- Cover a starting resistor on top of a battery terminal: keep fingers and tools off it, and let its heat out.
- Datum: x down, y right, z forward.
- The resistor fills x 5.1-19, y 12-79, z -3.7 to 7.3. In a fault it reaches 221 °C, and its top strip then springs up to x 2.9.
- The cap slides down over two upright plastic cheeks, at y 7-9 and y 81-83, and seats on their tops at x 1.5.
- Below the resistor the housing starts at x 23.5, but only from z 0 forward; behind that its lid starts at x 26.5 and reaches back to z -5.2. Behind the resistor a plastic collar, y 31-82 and z -9.6 to -5.5, rises to x 16.5; left of the collar the back is open.
- Catches on the cheeks face down: one on the outside of the right cheek at x 9.5, 6 mm wide (z 0 to 6); two on the left cheek's edges, at z -5.7 (x 9.5) and z 16.3 (x 18). Each stands out about 1 mm or more.
- Under-bonnet air, -40 to +105 °C. It need not be watertight.
- 200,000 a year, fitted by hand without tools.

Heat decides the shape: the cap is a thin shell that stands off the resistor and lets air through. I mould it in flame-retardant PBT-GF30, 1.5 mm thick, and 1.1 mm where the top steps down at the back right. The ceiling is 3.6 mm above the cold strip and still 1.4 mm clear when the strip springs up; the nearer long wall stays about 2.2 mm away. Air enters under the rim and leaves by a vent of two 12.5 x 2.4 mm slots in the top.

The back wall, the hood's screen and the vent keep fingers and tools off the resistor. A back wall that ended at x 10.5 to 13 would stop 6 to 8.5 mm above the resistor's underside: left of the collar a fingertip would reach the hot strips, and a screwdriver would pass the 6 mm gap above the collar. So the wall comes down to x 25 from y 11 to 30.5, which leaves about 2.3 mm to the lid, and to x 14.2 from there to y 80, which leaves 2.3 mm to the collar. The screen comes down to x 22; at x 20.5 it would leave 3 mm or more to the housing. The vent lies partly over the top strip, and as one 10 x 6 mm hole it would let a screwdriver through. A 1.2 mm bar along it makes two slots of 2.4 mm, and these are 12.5 mm long to keep the hole's area. The air inlet left above the collar, about 2.3 x 49 mm, is still nearly twice the vent.

Three windows snap over the catches with an overlap of 0.6 to 0.7 mm and 0.15 mm of play. A screen inside the hood at the left end guides the cap onto the left cheek and carries one of the windows, and a small rib beside it locates the cap sideways. A round boss stands 2.3 mm above the top.

The walls taper upwards, so the shell leaves the mould along its fitting direction. Only the three windows need slides.

CAD program (build123d, mm):

```python
"""Cap."""

from build123d import *

WALL = 2
DRAFT = 0.7
WIDTH = 90
BOX_Y = 7
CHEEK_Z0 = -5.7
BARB_X = 9.5
HOOD_BARB_X = 18
BARB_W = 6
BARB_PLAY = 0.15
PLAY = 0.25
CAP_T, CAP_Y0, CAP_Y1, CAP_Z0, CAP_Z1 = 1.5, 2, 84.7, -7.4, 18
CAP_RIM, CAP_LIP, APRON_X, BACK_X = 13, 11.5, 22.5, 25
HOOD_X, HOOD_Y0, HOOD_Y1, HOOD_Z0, HOOD_Z1, HOOD_R = 4, -2, 26, -8, 27.5, 8.5
BOSS_AT, BOSS_D, BOSS_H = (9, -0.8), 12.8, 2.3
VENT_AT, VENT_SIZE = [(62, 5.7), (62, 9.3)], (12.5, 2.4)  # two slots, too narrow for a screwdriver
SCREEN_X, SCREEN_Y, SCREEN_Z, SCREEN_T = 22, 4.5, 16.6, 1.6
CAP_STEP = [(30, -9), (WIDTH, -9), (WIDTH, 3), (60, 3)]
UPRIGHT = Rot(0, -90, 0)
ON = (Align.CENTER, Align.CENTER, Align.MIN)


def side(y):
    """The x-z plane at y; it faces left."""
    return Plane.XZ.offset(-y)


def span(u0, u1, v0, v1, r=0):
    """A rectangle given by its edges."""
    with BuildSketch(mode=Mode.PRIVATE) as outline:
        with Locations(((u0 + u1) / 2, (v0 + v1) / 2)):
            RectangleRounded(u1 - u0, v1 - v0, r) if r else Rectangle(u1 - u0, v1 - v0)
    return outline.sketch


def figure(*corners):
    """A polygon; a third number rounds its corner."""
    with BuildSketch(mode=Mode.PRIVATE) as outline:
        Polygon(*[c[:2] for c in corners], align=None)
        for u, v, r in (c for c in corners if len(c) == 3):
            fillet(outline.vertices().sort_by_distance((u, v, 0))[0], r)
    return outline.sketch


def pad(plane, outline, height, draft=DRAFT):
    """A tapered extrusion from a plane; a negative height runs out of its back."""
    with BuildPart(mode=Mode.PRIVATE) as body:
        extrude(outline, abs(height), taper=draft)
    return plane * (body.part if height > 0 else body.part.mirror(Plane.XY))


def cap_form(inset):
    """Crown, hood and boss before the rim is shaped, or the room inset from them."""
    with BuildPart(mode=Mode.PRIVATE) as form:
        base, grow = Plane.YZ.offset(BACK_X), 0.28 - inset
        add(pad(base, span(CAP_Y0 - grow, CAP_Y1 + grow, CAP_Z0 - grow, CAP_Z1 + grow, 2.33 - inset), inset - BACK_X))
        fillet(form.edges().group_by(Axis.X)[0], 1.9 - inset)
        extrude(Plane.YZ * figure(*CAP_STEP), 0.4, both=True, mode=Mode.SUBTRACT)
        with BuildPart():
            add(pad(base, span(HOOD_Y0 - grow, HOOD_Y1 + grow, HOOD_Z0 - grow, HOOD_Z1 + grow), HOOD_X + inset - BACK_X))
            fillet(edges().group_by(Axis.X)[0].sort_by(Axis.Z)[-1], HOOD_R - inset)
            fillet(edges().group_by(Axis.X)[0].sort_by(Axis.Z)[0], 3 - inset)
            fillet([e for e in faces().sort_by(Axis.Y)[0].edges() if e.center().X < APRON_X - 1], 2.6 - inset)
        with BuildPart():
            r = BOSS_D / 2 - 1.4 * inset
            with Locations(Pos(CAP_T + inset, *BOSS_AT) * UPRIGHT):
                Cone(r, r - 0.1, CAP_T + BOSS_H, align=ON)
            fillet(edges().group_by(Axis.X)[0], 1.8 - inset)
    return form.part


def cap_rim():
    """All that lies past the cap's rim."""
    with BuildPart(mode=Mode.PRIVATE) as past:
        clear, beyond = CAP_LIP - 1, [(50, -50), (50, 50)]
        near = figure((CAP_LIP, HOOD_Z0 - 0.5), (CAP_LIP, -50), *beyond, (17, 50), (17, 30), (19.3, 18, 2.5), (CAP_RIM, 15.5, 3), (CAP_RIM, HOOD_Z0 + 1.5, 3))
        extrude(side(HOOD_Y1 + 1) * near, 50)
        # The rim lets air in at the back and drops to an apron at the front
        far = figure((clear, -50), *beyond, (APRON_X, 50), (APRON_X, 12), (CAP_RIM + 1, 4), (CAP_RIM + 1, -3), (clear, -4.5))
        extrude(side(HOOD_Y1 + 1) * far, -WIDTH)
        # The back wall stays: down to the lid on the left, and close above the housing's collar
        back = figure((10, 10.8), (BACK_X + 1, 11), (BACK_X + 1, 30.5), (14.2, 30.7), (14.2, 80), (10, 80.1))
        extrude(back.moved(Pos(0, 0, -7)), 2, both=True, mode=Mode.SUBTRACT)
    return past.part


def cap_openings():
    """The vent in the top, and the three windows for the barbs."""
    with BuildPart(mode=Mode.PRIVATE) as vent:
        with BuildSketch(Plane.YZ):
            with Locations(VENT_AT):
                RectangleRounded(*VENT_SIZE, 1)
        extrude(amount=CAP_T)
    with BuildPart(mode=Mode.PRIVATE) as far:
        extrude(side(CAP_Y1 - 3) * span(BARB_X - 4, BARB_X + BARB_PLAY, -2 * PLAY, BARB_W + 2 * PLAY), -40)
    with BuildPart(mode=Mode.PRIVATE) as near:
        extrude(span(BARB_X - 3.5, BARB_X + BARB_PLAY, BOX_Y - 0.1, BOX_Y + WALL + 0.5).moved(Pos(0, 0, CHEEK_Z0)), -40)
    with BuildPart(mode=Mode.PRIVATE) as screen:
        extrude(span(HOOD_BARB_X - 3.5, HOOD_BARB_X + BARB_PLAY, BOX_Y - 0.3, BOX_Y + WALL + 0.5).moved(Pos(0, 0, SCREEN_Z + SCREEN_T)), -60)
    return vent.part, far.part, near.part, screen.part


with BuildPart() as cap:
    add(cap_form(0))
    add(cap_form(CAP_T), mode=Mode.SUBTRACT)
    add(cap_rim(), mode=Mode.SUBTRACT)
    # A screen under the hood guides the cap onto the left cheek and latches on it, and a rib locates it sideways
    add(pad(Plane.YZ.offset(HOOD_X + 1), span(SCREEN_Y, HOOD_Y1 - 0.5, SCREEN_Z, SCREEN_Z + SCREEN_T), SCREEN_X - HOOD_X - 1))
    add(pad(Plane.YZ.offset(CAP_T), span(HOOD_Y0, BOX_Y, 10, 11.2), CAP_RIM - CAP_T) & cap_form(CAP_T / 2))
    add(cap_openings(), mode=Mode.SUBTRACT)

result = cap.part
```
